- Holds a soft sealing washer under a small valve piston, and clamps the piston's diaphragm stack from the same centre.
- Datum: the piston's underside, heights upward.
- Piston: 7.7 mm thick at the centre, with a 5.2 mm hole. An O-ring sits round the hole from 5.9 to 7.7 mm and must seal on this part.
- Above it come a 1.5 mm steel washer and an M5 locknut 6.2 mm high.
- Below it lies the rubber washer, 2 mm thick with a 6.7 mm hole. It closes on a nozzle of 13 mm bore, whose lip is at -1.6 mm when shut.
- The piston lifts 3 mm, and water must then leave the nozzle freely.
- Water at 12.1 bar acts from below.
- One per system: 600 yearly.

Rubber under a nut creeps, and the joint then loosens. The stud therefore has a shoulder that pulls up on the metal piston. Below it, a 7 mm neck leaves 1.7 mm for the 2 mm rubber, which is squeezed 15% however hard the nut is tightened. The neck also fills the washer's 6.7 mm hole.

The head is a 10 mm hexagon, 11.5 mm over its corners, so it enters the 13 mm nozzle. It is 3 mm thick, and at full lift its underside is level with the lip to within 0.1 mm, leaving about 46 mm² round it for the outflow.

The 5 mm shank is 16.7 mm long and passes the locknut by 1.3 mm. Only the last 8.5 mm is threaded, so the O-ring seals on plain metal.

Turning it from brass hexagon bar leaves the head's flats as stock, ready for a spanner.

The part in OpenSCAD (millimetres):

```openscad
// Actuator stud.

$fn = 96;

SQUEEZE = 0.15;
GASKET_T = 2;
GASKET_GAP = 1.7;
PISTON_T = 6;
TIP_AF = 10;
TIP_HEAD = 3;
TIP_NECK = 7;
SHANK_L = PISTON_T + GASKET_GAP + 9;

eps = 0.01;

// Its shoulder, at z = 0, is drawn up against metal, and its head then squeezes the rubber that lies round the neck.
module make_stud(af, head, neck, rubber, d, length) {
    under = (SQUEEZE - 1) * rubber;
    union() {
        translate([0, 0, under - head])
            cylinder(d = af / cos(30), h = head, $fn = 6);
        translate([0, 0, under - eps])
            cylinder(d = neck, h = eps - under);
        translate([0, 0, -eps])
            cylinder(d = d, h = length + eps);
    }
}

module actuator_stud() {
    make_stud(TIP_AF, TIP_HEAD, TIP_NECK, GASKET_T, 5, SHANK_L);
}

actuator_stud();
```
